The part is the upright on the hinge side of a clear machine door, 693 mm wide and about 14 kg. There are two such doors in each machine: 60 uprights a year.

Take the hinge pin's line and the door's mid-height as datums.

- Three hinges at 0 and ±667 mm, each with two M5 screws 36 mm apart, 18 mm from the pin's line. Each hinge leaf is 6 mm thick and lies on the outer face.
- Rails 30 mm square meet the upright at top and bottom, centred at ±898 mm. Each has an M6 thread in its end.
- A 6 mm clear pane fills the frame and needs 8 mm of hold along its edge. It must be free to grow.
- The door post's face is level with the pin's line. The opening runs from 918 mm below mid-height to 945 mm above.

Someone may hang 300 N on the handle. The hall is damp, and the door is wiped daily.

A slotted 30 mm aluminium profile holds the pane, takes the hinges and matches the rails, with no welding and no holes in the pane. The slot is 6.2 mm wide and 9.5 mm deep, so a pane that enters 8 mm still has 1.5 mm to grow.

The length is 1,826 mm, which leaves 5 mm at the bottom of the opening.

With 300 N on the handle, about 680 mm from the pins, and the door's own 137 N at half its width, the outer hinges pull with (300 x 680 + 137 x 350) / 1,334 = 189 N. That is little for two M5 screws, so they are tapped straight into the profile's 11 mm core through the slot, without loose nuts.

The rails are held by one M6 screw at each corner, 15 mm from the upright's end. An 11 mm counterbore lets the head sink to the core, so nothing stands out toward the post. The profile is sawn, drilled, tapped and then anodised against the damp.

Neither hinges nor rails could be fixed to a profile that is only sawn. So it has six M5 threads through the core from the outer face, 18 mm above and below the middle of each hinge, and two 6.6 mm holes through the core from the post's side, one 15 mm from each end, with counterbores 11 mm wide and 9.5 mm deep.

The model, in CadQuery:

```python
"""Hinge stile, with its hinge threads and its counterbored rail holes.

Millimetres. One end lies on Z = 0, with the profile centred on the Z axis; the door's mid-height is at Z = 913.
+Y is the outer face and +X faces the post; the hinge pin's line lies at X = 18.
"""

import cadquery as cq

PROFILE = 30
PROFILE_SLOT = 6.2
PROFILE_CORE = 11
DOOR_H = 1826
HINGE_PITCH = 667
HINGE_SCREW = 18  # above and below the middle of each hinge

T_SLOT = [(PROFILE / 2, PROFILE_SLOT / 2), (13, PROFILE_SLOT / 2), (13, 8), (10, 8), (PROFILE_CORE / 2, 3.5)]
PROFILE_FACE = [(PROFILE / 2, -14), *[(x, -y) for x, y in T_SLOT], *T_SLOT[::-1], (PROFILE / 2, 14)]
DOOR_PROFILE = [(x * c - y * s, x * s + y * c) for c, s in ((1, 0), (0, 1), (-1, 0), (0, -1)) for x, y in PROFILE_FACE]

bar = cq.Workplane("XY").polyline(DOOR_PROFILE).close().extrude(DOOR_H)

# M5 threads, from the outer face through the core
bar = (
    bar.copyWorkplane(cq.Workplane("ZX", origin=(0, PROFILE / 2, 0)))
    .pushPoints([(DOOR_H / 2 + hinge + end * HINGE_SCREW, 0) for hinge in (-HINGE_PITCH, 0, HINGE_PITCH) for end in (-1, 1)])
    .hole(5, 21)
)

# rail screws M6, from the post's side: counterbore down to the core, then clearance hole
bar = (
    bar.copyWorkplane(cq.Workplane("YZ", origin=(PROFILE / 2, 0, 0)))
    .pushPoints([(0, PROFILE / 2), (0, DOOR_H - PROFILE / 2)])
    .cboreHole(6.6, 11, (PROFILE - PROFILE_CORE) / 2)
)

result = bar
```
